Second shaft of a toy's clockwork. It carries one brass pinion, with a wheel fixed on that pinion, between two frame plates.

All positions are from the middle between the plates. Their inner faces are at ±10 mm, they are 0.46 thick, and both bearing holes are 1.47. The pinion has a 2.0 bore and is 5.4 long over all. It must sit from 0.3 to 5.7 right of the middle and may not turn or creep on the shaft. It is pushed on from the right.

If the toy is blocked with a full spring, the teeth load the shaft sideways with 15 N in all, about 2 mm right of the middle, and with 32 N mm of torque. Normal speed is up to 130 rpm, with oil. End float should be 0.15 at each plate. The right plate goes on last, over several shaft ends at once. We need 50,000 a year.

I head it in steps from steel wire, so that the pinion finds its own place. From the right come a plain 1.9 mm length that the pinion slips over, a knurl of 2.08 mm that grips its 2.0 mm bore, and a 2.6 mm body whose shoulder stops it 0.3 mm right of the middle. The knurl is 5.4 mm long, just the pinion's length.

The pivots are 1.4 mm, with 0.07 mm of play in their holes. They are 1.6 mm long and chamfered 0.45 mm, which helps the last plate find them. The shoulders are 19.7 mm apart and leave the end float.

Blocked, the shaft bends by 15 × 8.2 × 12.2 / 20.5 = 73 N mm. On a 2 mm core this is 93 MPa. The right pivot takes 9 N at 0.4 mm from its shoulder, or about 13 MPa. Both are modest for cold-headed steel, so the shaft needs no hardening for strength.

CAD program (FreeCAD, mm):

```python
"""Train shaft, along Z from the middle between the plates; right is -Z."""

import FreeCAD as App
import Part
from FreeCAD import Vector

LEAD_IN = 0.3
PINION_L = 3.6
SPIGOT_L = 1.8
SHAFT_D, SHAFT_BODY_D, SHAFT_LEAD_D, PIVOT_D, PIVOT_L = 2, 2.6, 1.9, 1.4, 1.6
KNURL_LEAD = 0.6  # length of the cone that leads on to a knurl
GRIP = 0.08  # interference of a knurl in its hole
END_FLOAT = 0.15  # at each plate
PLATE_X = 10
INSIDE = PLATE_X - END_FLOAT
SEAT_X = -0.3  # the shoulder that the pinion stops on
SECOND_X = SEAT_X - PINION_L


def profile(*steps, lead=0):
    """Half section of a stepped pin from (diameter, from, to), with a cone across each gap and a lead-in chamfer at both ends."""
    (r0, z0), *middle, (r1, z1) = [(d / 2, z) for d, *ends in steps for z in ends]
    first, last = ([(r0 - lead, z0), (r0, z0 + lead)], [(r1, z1 - lead), (r1 - lead, z1)]) if lead else ([(r0, z0)], [(r1, z1)])
    return [(0, z0), *first, *middle, *last, (0, z1)]


SECOND_SEAT = (SECOND_X - SPIGOT_L, SECOND_X + PINION_L)


def shaft_profile(start, shoulder):
    """Between two pointed pivots: a plain end that the pinion slips over, its knurl, and the body that it stops on"""
    end = INSIDE + PIVOT_L
    steps = (SHAFT_LEAD_D, -INSIDE, start - KNURL_LEAD), (SHAFT_D + GRIP, start, shoulder), (SHAFT_BODY_D, shoulder, INSIDE)
    return profile((PIVOT_D, -end, -INSIDE), *steps, (PIVOT_D, INSIDE, end), lead=1.5 * LEAD_IN)


half_section = shaft_profile(*SECOND_SEAT)

points = [Vector(r, 0, z) for r, z in half_section]
face = Part.Face(Part.makePolygon(points + points[:1]))
pin = face.revolve(Vector(0, 0, 0), Vector(0, 0, 1), 360)

result = pin
Part.show(result)
```
